Inside a junction box on a robot's wrist, the gripper's cable and air hose must unplug together when the gripper is changed. A holder is needed for the fixed halves. 300 a year.

Datum: the lower of two M6 screws that already hold the box, 60 mm apart on a vertical line.

- The holder goes under the heads of these two screws.
- An air union for a 16.5 mm hole and a snap-in socket for a 19.4 by 7.4 mm window face sideways. Both are 65 mm above the datum, 25 and 44 mm from the box's floor.
- Their mounting face is 11 mm to the right of the screws, seen from the lid. The socket needs a 1.5 mm wall.
- The box has 75 mm of free depth.
- Pulling a plug loads the holder with about 50 N.

Both connectors face sideways while the screws face the lid, so the simplest holder is an angle: one laser-cut blank of 1.5 mm DC01, bent once. The socket's snap-in fixing sets the thickness.

The foot is 22 mm wide and 88 mm long, with clearance holes for the two screws, so the holder needs no fasteners of its own. The wall stands 54 mm high. That leaves 6 mm of metal above the socket's window and 7 mm between window and union hole.

A 50 N pull at the socket bends the wall at its foot: 50 × 44 / 33 = 67 MPa, which the soft sheet bears. Zinc plating protects it.

The part in build123d (millimetres):

```python
"""Plug bracket. The origin is the middle of the foot's underside, which lies on the box's floor; the datum, the lower screw, is at (0, -36).
x points to the side that the connectors' wall stands on, y up and z to the lid."""

import math
from dataclasses import dataclass
from build123d import *

CUT = Mode.SUBTRACT
DRAFT = 1.5  # degrees, for castings; not used on this sheet
PITCH = {3: 0.5, 4: 0.7, 5: 0.8, 6: 1, 8: 1.25, 10: 1.5, 12: 1.75, 16: 2, 20: 2.5, 24: 3}
CLEAR = {3: 3.4, 4: 4.5, 5: 5.5, 6: 6.6, 8: 9, 10: 11, 12: 13.5, 16: 17.5, 20: 22}
SUNK = 2.24  # ISO 10642 head, in diameters


def polar(radius, angle, about=(0, 0)):
    return (about[0] + radius * math.cos(math.radians(angle)), about[1] + radius * math.sin(math.radians(angle)))


def grid(xs, ys):
    return [(x, y) for x in xs for y in ys]


def both(value):
    return (-value, value)


def belt(circles, inset=0.0):
    """The outline round circles (x, y, r), anticlockwise; a negative r is a hollow."""
    runs = []
    for (x0, y0, r0), (x1, y1, r1) in zip(circles, circles[1:] + circles[:1]):
        side = math.degrees(math.atan2(y1 - y0, x1 - x0) - math.acos((r0 - r1) / math.hypot(x1 - x0, y1 - y0)))
        runs.append(Edge.make_line(polar(r0 - inset, side, (x0, y0)), polar(r1 - inset, side, (x1, y1))))
    arcs = [Edge.make_tangent_arc(a @ 1, a % 1, b @ 0) for a, b in zip(runs, runs[1:] + runs[:1])]
    return Face(Wire([edge for pair in zip(runs, arcs) for edge in pair]))


def oblong(width, height, r, at=(0, 0)):
    return [(at[0] + i * (width / 2 - r), at[1] + j * (height / 2 - r), r) for i, j in ((1, -1), (1, 1), (-1, 1), (-1, -1))]


def slab(circles, z0, z1, parting=None, edge=0):
    """An outline from z0 to z1, drafted away from the parting, with rounded edges."""
    levels = sorted({z0, z1} if parting is None else {z0, z1, min(max(parting, z0), z1)})
    with BuildPart() as body:
        sections = []
        for z in levels:
            inset = 0 if parting is None else abs(z - min(max(parting, z0), z1)) * math.tan(math.radians(DRAFT))
            shape = belt(circles, inset) if len(circles) > 1 else Pos(circles[0][:2]) * Face(Wire.make_circle(circles[0][2] - inset))
            sections.append(Pos(0, 0, z) * shape)
        if parting is None:
            extrude(sections[0], z1 - z0, dir=(0, 0, 1))
        else:
            loft(sections, ruled=True)
        if edge:
            ends = body.faces().sort_by(Axis.Z)
            fillet([e for face, z in ((ends[0], z0), (ends[-1], z1)) if z != parting for e in face.edges()], edge)
    return body.part


def block(xs, ys, zs, mode=Mode.ADD):
    with Locations([tuple(sum(span) / 2 for span in (xs, ys, zs))]):
        Box(*(abs(span[1] - span[0]) for span in (xs, ys, zs)), mode=mode)


def half_section(*points):
    """A sketch to revolve, from (diameter, z)."""
    return Face(Wire.make_polygon([(d / 2, 0, z) for d, z in points]))


@dataclass
class Holes:
    """Like holes whose mouths lie at z on a plane and look along it (way 1) or against it.
    kind: drill, tap, ream, flat (flat-bottomed), seat (finished to H7), face (a faced pad) or groove."""

    at: list
    z: float
    way: int
    kind: str
    d: float
    depth: float
    through: bool = False
    mouth: float = 0  # diameter of a countersink or lead-in
    inner: float = 0  # diameter that a groove leaves standing, or of the cored hole in a seat or face
    plane: Plane = None

    def seats(self, lift=0):
        flip = Rot(0 if self.way > 0 else 180, 0, 0)
        return [(self.plane or Plane.XY).location * Pos(x, y, self.z) * flip * Pos(0, 0, lift) for x, y in self.at]

    @property
    def core(self):
        return round((self.d - PITCH[self.d]) * 20) / 20

    @property
    def drilled(self):
        return self.depth + (0 if self.through else 2.5 * PITCH[self.d])

    def section(self):
        axis = self.inner if self.kind == "groove" else 0
        top = [(self.mouth, 0), (self.d, (self.d - self.mouth) / 2)] if self.mouth else [(self.d, 0)]
        end = [(self.core, -self.depth), (self.core, -self.drilled)] if self.kind == "tap" and not self.through else []
        wall = [*top, (self.d, -self.depth), *end]
        return half_section((axis, 0), *wall, (axis, wall[-1][1]))


def passing(at, z, way, m, depth, sunk=False, **more):
    return Holes(at, z, way, "drill", CLEAR[m], depth, through=True, mouth=SUNK * m if sunk else 0, **more)


def machine(*groups):
    for holes in groups:
        with Locations(*holes.seats()):
            add(Solid.revolve(holes.section(), 360, Axis.Z), mode=CUT)


@dataclass
class Folded:
    """A sheet on z = 0 with flanges folded up at a radius of one thickness: outside sizes, and each flange's height by its side's angle."""

    width: float
    height: float
    t: float
    flanges: dict
    lap: float = 0  # by which the flanges run on past their bends, to close the corners

    def reach(self, side):
        return (self.height if side % 180 else self.width) / 2

    def flat(self, side):
        return self.reach(side) - 2 * self.t * (side % 360 in self.flanges)

    def wall(self, side):
        """The plane of a flange's outer face: x along the bend, y up from the sheet."""
        return Plane(polar(self.reach(side), side), x_dir=polar(1, side + 90), z_dir=polar(1, side))


def fold(sheet):
    t = sheet.t
    block((-sheet.flat(180), sheet.flat(0)), (-sheet.flat(270), sheet.flat(90)), (0, t))
    for side, high in sheet.flanges.items():
        with BuildSketch() as flange:
            with Locations((0, 2 * t)):
                Circle(2 * t)
                Circle(t, mode=CUT)
                Rectangle(2 * t, 2 * t, align=(Align.MIN, Align.MAX), mode=Mode.INTERSECT)
            with Locations((t, 2 * t)):
                Rectangle(t, high - 2 * t, align=Align.MIN)
        start, end = sheet.flat(side - 90), sheet.flat(side + 90)
        extrude(Rot(0, 0, side) * Pos(sheet.flat(side), -start) * Rot(90, 0, 0) * flange.sketch, start + end, dir=polar(1, side + 90))
        if sheet.lap:
            with Locations(sheet.wall(side)):
                block((-start - sheet.lap, end + sheet.lap), (2 * t, high), (-t, 0))


def moved(points, by):
    return [(x + by[0], y + by[1]) for x, y in points]


BOX_SCREWS = grid(both(26), (-40, 20))
BOX_T = 1.5
PLUG_BRACKET, PLUG_BRACKET_AT = Folded(22, 88, BOX_T, {0: 54}), (26, -4)
TOOL_UNION_AT, TOOL_SOCKET_AT = (29, 25), (29, 44)  # on its wall
TOOL_SOCKET_WINDOW = oblong(19.4, 7.4, 0.3, TOOL_SOCKET_AT)  # Micro-Fit 2x6
PLUG_BRACKET_HOLES = [passing(moved(BOX_SCREWS[2:], [-v for v in PLUG_BRACKET_AT]), BOX_T, 1, 6, BOX_T), Holes([TOOL_UNION_AT], 0, 1, "drill", 16.5, BOX_T, plane=PLUG_BRACKET.wall(0))]


def lift(z):
    return Pos(0, 0, z)


with BuildPart() as bracket:
    fold(PLUG_BRACKET)
    add(PLUG_BRACKET.wall(0).location * slab(TOOL_SOCKET_WINDOW, -BOX_T, 0), mode=CUT)
    machine(*PLUG_BRACKET_HOLES)

result = bracket.part
```
